- Carries a rubber-like stop block on a palletizing robot's castings.
- The block is 74 × 100 with 5 mm corners, and is glued to this part over its whole face.
- Two M10 cap screws, 50 apart along the block's long middle line, hold the pair to the casting. Their 16 mm heads reach this part through 19 mm wells in the block.
- The space for it is 78 × 104, with 6 mm corners.
- A crash presses it flat against the casting with up to about 130 kN.
- Indoors, dusty. Two per robot, so 300 a year.

The block itself is too soft to sit under screw heads, which would sink in and work loose. A steel plate gives them a firm seat and gives the glue a flat face.

It has the block's own outline, 74 × 100 with 5 mm corners, so the whole block is supported and the plate drops into its space with 2 mm on each side. The crash load only squeezes it between block and casting, about 18 MPa, so plain S235 will do.

The thickness is 6.35 mm, a stock sheet, stiff enough to stay flat between two screws. The holes are 11 mm, ordinary clearance for M10.

Everything is a flat outline with two holes, so a laser cuts it in one go, with no tool to pay for. Blackening protects it indoors, but only with a film of oil, on which glue doesn't hold. So the face under the block is ground bare and degreased just before gluing, and the rest is oiled afterwards.

The part in build123d (millimetres):

```python
"""Arm buffer plate."""

import math
from build123d import *

DRILL_POINT = 118
CLEAR = {3: 3.4, 4: 4.5, 5: 5.5, 6: 6.6, 8: 9, 10: 11, 12: 13.5, 16: 17.5, 20: 22}  # ISO 273 medium
ARM_BUFFER = (74, 100, 56)
BUFFER_PLATE = 6.35


def outline(*corners):
    """A face through corners (x, y); a third number rounds that corner."""
    points = [Vector(*c[:2]) for c in corners]
    ends = []
    for k, (corner, here) in enumerate(zip(corners, points)):
        if len(corner) < 3 or not corner[2]:
            ends.append((here, None, here))
            continue
        back, on = (points[k - 1] - here).normalized(), (points[(k + 1) % len(points)] - here).normalized()
        half = math.radians(back.get_angle(on)) / 2
        run = corner[2] / math.tan(half)
        ends.append((here + back * run, here + (back + on).normalized() * (corner[2] / math.sin(half) - corner[2]), here + on * run))
    edges = []
    for (start, crown, end), following in zip(ends, ends[1:] + ends[:1]):
        if crown is not None:
            edges.append(Edge.make_three_point_arc(start, crown, end))
        if (following[0] - end).length > 1e-6:
            edges.append(Edge.make_line(end, following[0]))
    face = Face(Wire(edges))
    return face if face.normal_at().Z > 0 else -face


def oblong(length, width, radius, about=(0, 0)):
    return outline(*[(about[0] + i * length / 2, about[1] + j * width / 2, radius) for i, j in ((-1, -1), (1, -1), (1, 1), (-1, 1))])


def turned(*profile):
    """A body of revolution about z through corners (radius, z)."""
    return Solid.revolve(Plane.XZ * outline(*profile), 360, Axis.Z)


def facing(at, out):
    """The place whose z axis points out of a face."""
    return Plane(origin=at, z_dir=out).location


def drillings(holes):
    """The metal that drills, taps and reamers take out."""
    bodies = []
    for hole in holes:
        wide, radius = (hole.tap or hole.ream or hole.d) / 2, hole.d / 2
        mouth = max(hole.sink / 2, wide)
        profile = [(0, 0.5), (mouth, 0.5), *([(mouth, 0), (wide, wide - mouth)] if mouth > wide else [])]
        profile += [(wide, -(hole.thread or hole.depth)), (radius, -(hole.thread or hole.depth)), (radius, -hole.depth)]
        point = (0, -hole.depth - radius / math.tan(math.radians(DRILL_POINT / 2)))
        bodies.append(facing(hole.at, hole.out) * turned(*dict.fromkeys(profile), point))
    return bodies


ARM_BUFFER_SCREWS = [(0, j * ARM_BUFFER[1] / 4) for j in (1, -1)]


def plate(face, thickness, holes=(), drilled=()):
    """A laser-cut plate on z = 0; holes are (place, diameter)."""
    with BuildPart() as piece:
        with BuildSketch():
            add(face)
            for place, diameter in holes:
                with Locations(place):
                    Circle(diameter / 2, mode=Mode.SUBTRACT)
        extrude(amount=thickness)
        if drilled:
            add(drillings(drilled), mode=Mode.SUBTRACT)
    return piece.part


BUFFER_CORNER = 5
size = ARM_BUFFER
places = ARM_BUFFER_SCREWS
screw = 10

result = plate(oblong(*size[:2], BUFFER_CORNER), BUFFER_PLATE, [(place, CLEAR[screw]) for place in places])
```
